- Closes the top of a pH probe's reference chamber and holds up a capillary weighing under 1 g.
- Datum: the level top rims of three glass tubes.
- Outer tube: 12 mm outside, 10 mm bore. Inner tube: 5.4 mm outside, on the same axis, its own bore already sealed flush.
- Capillary: 1.8 mm outside, 1 mm bore, centred 3.85 mm from the axis. It must be closed too.
- Two 0.3 mm wires rise through the rims, one on the axis and one from the capillary.
- A brass ring, 10 to 12.2 mm, then sits over the rims, and epoxy is poured inside it. None may reach the glass.
- Between the tubes, liquid stays some 34 mm below, with air above it. The capillary is filled to just under its mouth.
- -10 to 100 °C. 6,000 a year.

A hard resin between the tubes would grow more than the glass and could crack it when hot. This seal is silicone, dispensed as a stiff paste and cured in place, so it also fits round the capillary and both wires without a mould.

It fills the annulus 6 mm deep. Held at the sides, warm silicone can only grow along the tube: about 7% of 6 mm, or 0.4 mm, into the air below. A deeper seal would move more.

A 2 mm plug closes the capillary's mouth. On top, a disc of 12 mm covers all the rims by 0.5 mm and is struck off level. The brass ring rests on this cushion instead of on glass, and the epoxy stops against it.

CAD program (FreeCAD, mm):

```python
"""Annulus seal. Shuts the reference chamber, plugs the capillary and covers all three rims: the brass ring seats on this cushion, and no epoxy gets past it."""

import FreeCAD as App
import Part
from FreeCAD import Vector

SHAFT_D = 12
TUBE_WALL = 1
STEM_D = 5.4
WIRE_D = 0.3
CAPILLARY_D = 1.8
CAPILLARY_BORE = 1
SEAL_L, CAPILLARY_SEAL_L, CUSHION = 6, 2, 0.5  # short, so that warm silicone can swell downward
TUBE_BORE = SHAFT_D - 2 * TUBE_WALL
CAPILLARY_Y = (STEM_D + TUBE_BORE) / 4


def sleeve(d, bore, low, high, y=0):
    """An upright tube; a rod if the bore is 0."""
    base = Vector(0, y, low)
    part = Part.makeCylinder(d / 2, high - low, base)
    if bore:
        part = part.cut(Part.makeCylinder(bore / 2, high - low, base))
    return part


seal = sleeve(TUBE_BORE, STEM_D, -SEAL_L, 0).fuse(sleeve(SHAFT_D, WIRE_D, 0, CUSHION))
seal = seal.cut(sleeve(CAPILLARY_D, 0, -SEAL_L, 0, CAPILLARY_Y))
seal = seal.fuse(sleeve(CAPILLARY_BORE, 0, -CAPILLARY_SEAL_L, 0, CAPILLARY_Y)).removeSplitter()
seal = seal.cut(sleeve(WIRE_D, 0, -SEAL_L, CUSHION, CAPILLARY_Y))

result = seal.removeSplitter()
Part.show(result)
```
